- Carries filter mesh in the wall of a pool robot's dirt basket. Two per robot, 120,000 a year.
- Datum: middle of the window, on the wall's inner face; z outward.
- Window 196 wide and 150 high, in a wall 2.4 thick.
- Mesh: polyester, 195 × 149, 0.5 thick.
- Water flows from inside to outside. A full basket puts 2.6 kPa on the mesh.
- Outside the wall, 7 mm are free in use, and 3.5 mm while the basket is lifted out.
- Goes in from inside the basket, and can be replaced.
- Leave as much mesh open as possible.

The flow pushes outward, so the panel goes in from inside and its flange, 4 mm wide, bears on the wall. The load then closes the joint, and four small barbs outside only keep the panel from falling in.

PP is moulded over the edges of the mesh, which lies on the inner side, where dirt wipes off. Three upright ribs and one across split it into eight bays, with 258 cm² open.

The ribs are 2.1 mm wide but 10 deep, because depth gives stiffness without covering mesh. An upright rib carries 48 mm of mesh at 2.6 kPa over 150 mm. That makes about 10 MPa and a bow of some 3.6 mm, without counting the cross rib. The grid stands 2 mm outside the wall, so it passes the 3.5 when lifted out and, bowed, stays within the 7.

Notches in the flange let the mould reach the barbs, so no slide is needed.

The part in CadQuery (millimetres):

```python
"""Wide panel. Its z = 0 is the grid's inner face, on which the mesh lies, 5.6 inside the brief's datum: the wall's inner face is at z = 5.6 here."""

import cadquery as cq

DRAFT = 0.7  # degrees, on walls along a mould's pull
SIDES = (1, -1)
BASKET_WALL = 2.4
PANEL_Z = (70, 220)
PANEL_WIDE = 196
WIDE_BAYS = 4
PANEL_DEEP, PANEL_INSIDE, PANEL_LAP = 10, 5.6, 4  # a grid's depth, how much of it stands inside the wall, and its flange's width


def level(z, way=1):
    """A workplane at height z, facing up or down."""
    return cq.Workplane(cq.Plane(origin=(0, 0, z), xDir=(1, 0, 0), normal=(0, 0, way)))


def panel_barbs(wide, bays):
    """In the middle of the outer bays, above and below."""
    return [(a * wide * (bays - 1) / (2 * bays), s) for a in SIDES for s in SIDES]


wide = PANEL_WIDE
bays = WIDE_BAYS

x, y, seat, catch = wide / 2 - 0.15, (PANEL_Z[1] - PANEL_Z[0]) / 2 - 0.15, PANEL_INSIDE, PANEL_INSIDE + BASKET_WALL + 0.05
bay = (2 * x - 6 + 2.4) / bays

inner = level(seat - 1, -1).rect(2 * x, 2 * y).extrude(seat - 1, taper=DRAFT)
outer = level(seat - 1).rect(2 * x, 2 * y).extrude(PANEL_DEEP - seat + 1, taper=DRAFT)
flange = (
    level(seat - 2)
    .rect(2 * (x + PANEL_LAP), 2 * (y + PANEL_LAP))
    .extrude(2)
    .edges("|Z")
    .fillet(3)
)
openings = (
    level(PANEL_DEEP + 1, -1)
    .rarray(bay, y - 1.8, bays, 2)
    .rect(bay - 2.1, y - 3.9)
    .extrude(PANEL_DEEP + 2, taper=DRAFT)
)
slots = (
    level(0)
    .pushPoints([(a, s * (y + 0.8)) for a, s in panel_barbs(wide, bays)])
    .rect(12, 1.6)
    .extrude(seat + 1)
)
panel = inner.union(outer).union(flange).cut(openings).cut(slots)

for a, s in panel_barbs(wide, bays):
    profile = [(-1, catch), (0.6, catch), (0.6, catch + 0.4), (-0.3, PANEL_DEEP), (-1, PANEL_DEEP)]
    barb = (
        cq.Workplane("YZ", origin=(a - 5, 0, 0))
        .polyline([(s * (y + d), z) for d, z in profile])
        .close()
        .extrude(10)
    )
    panel = panel.union(barb)

result = panel
```
